Design the short shaft that carries drive from a belt pulley into the greased gear room of a robot's wrist. We build 300 wrists a year.

All positions run outward along the shaft from the wrist centre:
- mitre gear, bore 14 mm, keyed: 14 to 30 mm, then a 0.5 mm shim
- ball bearings 17 × 35 × 10 mm: 36.5 to 46.5 and 56 to 66 mm
- lip seal for a 17 mm shaft: 66.5 to 73.5 mm
- belt pulley, bore 14 mm, keyed: 74.5 to 87.5 mm

Gear and pulley are each held by an M5 screw and a washer in the shaft's end. Keys are 5 × 5 × 10 mm to DIN 6885.

Peak torque is 2 N m, the belt pulls about 100 N, and top speed is 5,200 r/min. Grease must not pass the seal to the belt.

Torque hardly matters here: on the 11 mm left beside a keyway it makes 16 × 2,000 / (π × 11³) = 8 MPa. The seal decides the material. Its lip runs at π × 0.017 × 5,200 / 60 = 4.6 m/s, which would wear a groove in a soft shaft. I use quenched and tempered 42CrMo4. At about 30 HRC it is still too soft for this lip, so the seal track must be induction hardened to about 55 HRC.

The shaft is turned from bar and its track hardened, then bearing seats and track are ground between centres. Plain M5 holes would give the grinder's centres only the edge of a thread to bear on, so both open in a 60° countersink, 8 mm wide at the mouth. It is 2.6 mm deep and leaves 9.4 mm of thread. A 21 mm collar between the bearings gives each its shoulder. The seats are 17.01 mm, a light grip. On the outer side one diameter serves bearing and seal. Left bare, the outer edge of the track can cut the seal, which is pushed on from that end: the 0.3 mm chamfer starts at 16.4 mm, and a lip for 17 mm wants a lead-in from about 15 mm. So deep a chamfer would leave the pulley a stop only 0.5 mm wide, so I have the seal fitted over a sleeve that slips on the 13.98 mm end up to the step, 17.1 mm outside and tapered to 15 mm at its front. The pulley's key goes in after that.

Both ends step down to 13.98 mm, and the steps stop the shim and the pulley. Each end stops 0.5 mm short of its gear or pulley, so the washer clamps that and not the shaft. Both keyways are 3 mm deep and lie on the same side, so one set-up mills them.

CAD program (FreeCAD, mm):

```python
"""Cross shaft."""

import math
import FreeCAD as App
import Part
from FreeCAD import Vector

X, Z, O = Vector(1, 0, 0), Vector(0, 0, 1), Vector(0, 0, 0)
SNUG = 0.01
SHIM = 0.5  # DIN 988 ring behind the mitre gear, chosen at assembly to set the gear's mesh
PITCH = {5: 0.8}
TAP_DRILL = {5: 4.2}
POINT = 140  # carbide drills
KEYS = {14: (5, 3)}  # DIN 6885 by shaft: width, depth in the shaft
MOTOR_SHAFT, MOTOR_SHOULDER, MOTOR_STUB = 14, 12.5, 25
BEARING_BORE, BEARING_WIDTH = 17, 10
MITRE_BACK = 30
MITRE_FRONT = 14
KEY_LENGTH = 10
CENTRE_MOUTH = 8  # of the 60 degree centres that the shaft is ground between
CHEEK_FLOOR = 62
PULLEY_SEAT = CHEEK_FLOOR + MOTOR_SHOULDER
CROSS_BEARING_AT = 36.5
CROSS_SPAN = 19.5


def spin(profile, at=O, way=Z):
    """Revolves a profile of (radius, height) about the axis through at."""
    points = [Vector(r, 0, h) for r, h in profile]
    solid = Part.Face(Part.makePolygon(points + points[:1])).revolve(O, Z, 360)
    return solid.transformed(App.Placement(at, App.Rotation(Z, way)).toMatrix())


def key_seat(shaft, z, length):
    """The space of a DIN 6885 A key from the floor of its seat, on the +x side of a shaft along z."""
    width, deep = KEYS[shaft]
    x, r = shaft / 2 - deep, width / 2
    low, high = z - length / 2 + r, z + length / 2 - r
    a, b = Vector(x, -r, low), Vector(x, -r, high)
    c, d = Vector(x, r, high), Vector(x, r, low)
    outline = Part.Wire([
        Part.LineSegment(a, b).toShape(),
        Part.Arc(b, Vector(x, 0, high + r), c).toShape(),
        Part.LineSegment(c, d).toShape(),
        Part.Arc(d, Vector(x, 0, low - r), a).toShape(),
    ])
    return Part.Face(outline).extrude(X * 5)


def tapped(at, way, size, depth):
    d = TAP_DRILL[size]
    full = depth + math.ceil(2.5 * PITCH[size])
    point = d / 2 / math.tan(math.radians(POINT / 2))
    return spin([(0, 0), (size / 2, 0), (size / 2, -depth), (d / 2, -depth), (d / 2, -full), (0, -full - point)], at, way)


def rising(r, z, c):
    """Going up the outside: a chamfered corner where a face ends at the radius r."""
    return [(r - c, z), (r, z + c)]


def ending(r, z, c):
    """Going up the outside: a chamfered corner where the side of radius r ends in a face."""
    return [(r, z - c), (r - c, z)]


STUB = MOTOR_SHAFT  # under pulleys and mitre gears


def shaft_profile(steps, end):
    """steps: each diameter with the height at which it starts; every step is chamfered."""
    points = [(0, steps[0][1])]
    for k, (d, z) in enumerate(steps):
        before = steps[k - 1][0] if k else 0
        after, top = steps[k + 1] if k + 1 < len(steps) else (0, end)
        points += rising(d / 2, z, 0.3) if d > before else [(d / 2, z)]
        points += ending(d / 2, top, 0.3) if d > after else [(d / 2, top)]
    return points + [(0, end)]


CROSS_SHAFT_END = CHEEK_FLOOR + MOTOR_STUB
# The seal is fitted over a tapered sleeve, which covers the step at the pulley's seat.
CROSS_SHAFT_PROFILE = shaft_profile([
    (STUB - 0.02, MITRE_FRONT + 0.5),
    (BEARING_BORE + SNUG, MITRE_BACK + SHIM),
    (BEARING_BORE + 4, CROSS_BEARING_AT + BEARING_WIDTH),
    (BEARING_BORE + SNUG, CROSS_BEARING_AT + CROSS_SPAN),
    (STUB - 0.02, PULLEY_SEAT),
], CROSS_SHAFT_END)
CROSS_SHAFT_KEYS = ((MITRE_FRONT + MITRE_BACK) / 2, (PULLEY_SEAT + CROSS_SHAFT_END) / 2)
# gear thread, pulley thread
CROSS_SHAFT_HOLES = ((Z * (MITRE_FRONT + 0.5), Z * -1), (Z * CROSS_SHAFT_END, Z))


def make_shaft(profile, keys, holes):
    shaft = spin(profile)
    for z in keys:
        shaft = shaft.cut(key_seat(STUB, z, KEY_LENGTH))
    for at, way in holes:
        shaft = shaft.cut(tapped(at, way, 5, 12))
        # centres for grinding
        depth = CENTRE_MOUTH / 2 / math.tan(math.radians(30))
        shaft = shaft.cut(Part.makeCone(CENTRE_MOUTH / 2, 0, depth, at, way * -1))
    return shaft


result = make_shaft(CROSS_SHAFT_PROFILE, CROSS_SHAFT_KEYS, CROSS_SHAFT_HOLES)
Part.show(result)
```
